On the right side of a toy robot's helmet sits a round ear that must withstand a child's prising fingers; 100,000 are needed a year. The helmet has a flat there, 33 mm across, with a 1.2 mm wall, and centred 2.5 mm above its middle an opening 15.8 mm long and 9.2 mm high; the helmet's seam runs through the opening's middle, so the two shells close on the ear from front and rear. Outside, the ear carries a hollow round cap 27 mm across with a 1.2 mm wall, held by one central 2.2 mm screw with a 4.2 mm head, driven from the head's side before the ear is fitted.

Because the shells close from both sides, the ear needs no screw to the helmet: two hooks stand in the opening and the shells trap them.

- Each hook has a 2.5 mm leg, which fills the opening lengthwise but for 0.1 mm, and a toe that reaches about 2.3 mm behind the wall. Toe and base leave 0.35 mm of play over the wall's thickness.
- I mould it in polypropylene, whose hooks bend before they break.
- The toes are undercuts. Two windows through the floor let the mould's steel reach them from outside, so no slides are needed. The cap hides the windows.
- The body is a shallow cup 36.6 mm across and 4.6 mm high. It covers the 33 mm flat but for a sliver under 1 mm at the bottom.
- The floor is 1.6 mm thick under the screw's head, with a 2.4 mm hole.
- A rim 0.8 mm high surrounds the cap and keeps fingernails from its edge.

CAD program (build123d, mm):

```python
"""Ear base."""

import math
from collections import namedtuple
from functools import cache
from build123d import *

WALL = 1.2
RIB_DRAFT = 0.6
Screw = namedtuple("Screw", "d length head pilot clear well post")
SMALL = Screw(2.2, 6.5, 4.2, 1.7, 2.4, 4.6, 4.6)
SEAT = 1.6
EAR_R = 18.3
EAR_H = 4.6
EAR_HOOK, HOOK_TOE = (7.8, 9), -WALL - 0.35  # reach and width; the level of its toe
EAR_CAP_R = 13.5
EAR_RIM = (1.6, 0.8)


def slope(degrees):
    return math.tan(math.radians(degrees))


def rod(d, start, end, draft=0.0):
    """A round post or hole, d across at start, that widens by its draft toward the end."""
    way = Vector(end) - Vector(start)
    if not draft:
        return Solid.make_cylinder(d / 2, way.length, Plane(start, z_dir=way))
    return Solid.make_cone(d / 2, d / 2 + way.length * slope(draft), way.length, Plane(start, z_dir=way))


def outline(points, grow=0.0):
    """A closed wire through corners (u, v) or (u, v, radius), moved outward by grow."""
    corners = [Vector(p[0], p[1]) for p in points]
    around = lambda items: zip(items[-1:] + items[:-1], items, items[1:] + items[:1])
    sense = math.copysign(1, sum(b.cross(c).Z for _, b, c in around(corners)))
    out = lambda a, b: (b - a).normalized().cross(Vector(0, 0, sense))
    moved = [b + (out(a, b) + out(b, c)) * (grow / (1 + out(a, b).dot(out(b, c)))) for a, b, c in around(corners)]
    bends = []
    for p, (a, b, c) in zip(points, around(moved)):
        if len(p) < 3:
            bends.append([b])
            continue
        back, on = (a - b).normalized(), (c - b).normalized()
        half = math.acos(back.dot(on)) / 2
        leg = min(p[2] / math.tan(half), 0.47 * (a - b).length, 0.47 * (c - b).length)
        bends.append([b + back * leg, b + (back + on).normalized() * (leg * (1 - math.sin(half)) / math.cos(half)), b + on * leg])
    edges = []
    for _, bend, following in around(bends):
        if len(bend) == 3:
            edges.append(Edge.make_three_point_arc(*bend))
        edges.append(Edge.make_line(bend[-1], following[0]))
    return Wire(edges)


def oblong(u0, u1, v0, v1, *radius):
    return [(u0, v0, *radius), (u1, v0, *radius), (u1, v1, *radius), (u0, v1, *radius)]


def across(axis, at):
    """The sketch plane square to an axis; u, v are y, z across x; x, z across y; x, y across z."""
    return {"x": Plane.YZ.offset(at), "y": Plane.XZ.offset(-at), "z": Plane.XY.offset(at)}[axis]


def prism(points, axis, start, end, draft=0.0, grow=0.0):
    """An outline drawn along an axis from start to end; it widens by its draft on the way."""
    if not draft:
        return Solid.extrude(Face(across(axis, start) * outline(points, grow)), across(axis, end).origin - across(axis, start).origin)
    spread = abs(end - start) * slope(draft)
    return Solid.make_loft([across(axis, start) * outline(points, grow), across(axis, end) * outline(points, grow + spread)], ruled=True)


def turned(points, plane=Plane.XZ, axis=Axis.Z):
    """An outline (radius, height) revolved about its axis."""
    return Solid.revolve(Face(plane * outline(points)), 360, axis)


def hook_windows(top):
    """The room over each hook's toe, through which the mould's steel reaches it."""
    reach, wide = EAR_HOOK
    return [prism(oblong(way * reach, way * (reach + 2.7), -wide / 2, wide / 2), "z", HOOK_TOE, top, RIB_DRAFT) for way in (1, -1)]


@cache
def make_ear_base():
    """A shallow cup with two hooks that the helmet's seam traps; z points away from the head."""
    reach, wide = EAR_HOOK
    floor = EAR_H - SEAT
    with BuildPart() as ear:
        add(turned([(0, EAR_H), (EAR_R - 0.6, EAR_H, 1.6), (EAR_R, 0), (EAR_R - 1.7, 0), (EAR_R - 2.1, floor), (0, floor)]))
        add([prism(oblong(way * (reach - 2.5), way * (reach + 2.5), 0.1 - wide / 2, wide / 2 - 0.1), "z", floor, HOOK_TOE - 2, -RIB_DRAFT) for way in (1, -1)])
        add(turned([(EAR_CAP_R + 0.15, EAR_H), (EAR_CAP_R + 0.3, EAR_H + EAR_RIM[1]), (EAR_CAP_R + EAR_RIM[0], EAR_H + EAR_RIM[1], 0.6), (EAR_CAP_R + EAR_RIM[0] + 0.5, EAR_H)]))
        add([*hook_windows(EAR_H), rod(SMALL.clear, (0, 0, floor), (0, 0, EAR_H))], mode=Mode.SUBTRACT)
    return ear.part


result = make_ear_base()
```
